Two neighbouring legs of a machine's side frame need joining near the floor. The legs are steel tubes 150 mm wide along the frame, at 2250 mm centres, and 200 mm deep across it, with corners rounded to 15 mm. The member's centre lies 205 mm above the floor and 54 mm outboard of the legs' centre; it must not stand out past their outer faces.

When the machine's drives brake, each leg can pass up to 0.83 kN m of bending into the member's end, in the vertical plane. On one side of the machine, brackets hang a cable tray from the outer face: allow 300 N at 240 mm out. The place is wet. Yearly need: 72.

The gap between the legs is 2250 - 150 = 2100 mm, and that is the length. A rectangular tube, 80 x 140 x 4, stands with its long side upright, because the legs bend it in the vertical plane: 830,000 / 61,400 = 14 MPa.

The tray's brackets pull 280 mm from its centre and twist it by 84 N m. A closed section takes that easily, where an open channel would turn. At 80 wide and 54 off centre, its outer face stays 6 mm inside the legs' faces.

S235 tube is sawn square, welded all round between the legs and painted with the frame. Its outer wall ends over the legs' rounded corners, up to 3 mm off them, and the weld must fill that gap. Both ends are shut by the legs, so a 7 mm hole in the middle of the underside lets welding gas out, and water after it.

CAD program (build123d, mm):

```python
"""Long member."""

from build123d import *

UP = (0, 0, 1)


def row(start, pitch, count):
    return [start + pitch * k for k in range(count)]


LEG_X = row(105, 2250, 4)
LEG = (150, 200, 10, 15)
LONG_MEMBER = (80, 140, 4, 8)


def box_section(plane, tube):
    width, height, wall, radius = tube
    with BuildSketch(plane) as sketch:
        RectangleRounded(width, height, radius)
        RectangleRounded(width - 2 * wall, height - 2 * wall, radius - wall, mode=Mode.SUBTRACT)
    return sketch.sketch


def slab(sketch, thick, mode=Mode.ADD):
    """Extrudes a sketch evenly to both sides."""
    extrude(sketch, amount=thick / 2, both=True, mode=mode)


def rods(d, points, way, length, mode=Mode.ADD):
    with Locations(*[Plane(p, z_dir=way) for p in points]):
        Cylinder(d / 2, length, align=(Align.CENTER, Align.CENTER, Align.MIN), mode=mode)


def holes(d, points, way, depth):
    rods(d, points, way, depth, Mode.SUBTRACT)


with BuildPart() as part:
    slab(box_section(Plane.YZ, LONG_MEMBER), LEG_X[1] - LEG_X[0] - LEG[0])
    holes(7, [(0, 0, -LONG_MEMBER[1] / 2)], UP, LONG_MEMBER[2])  # vent

result = part.part
```
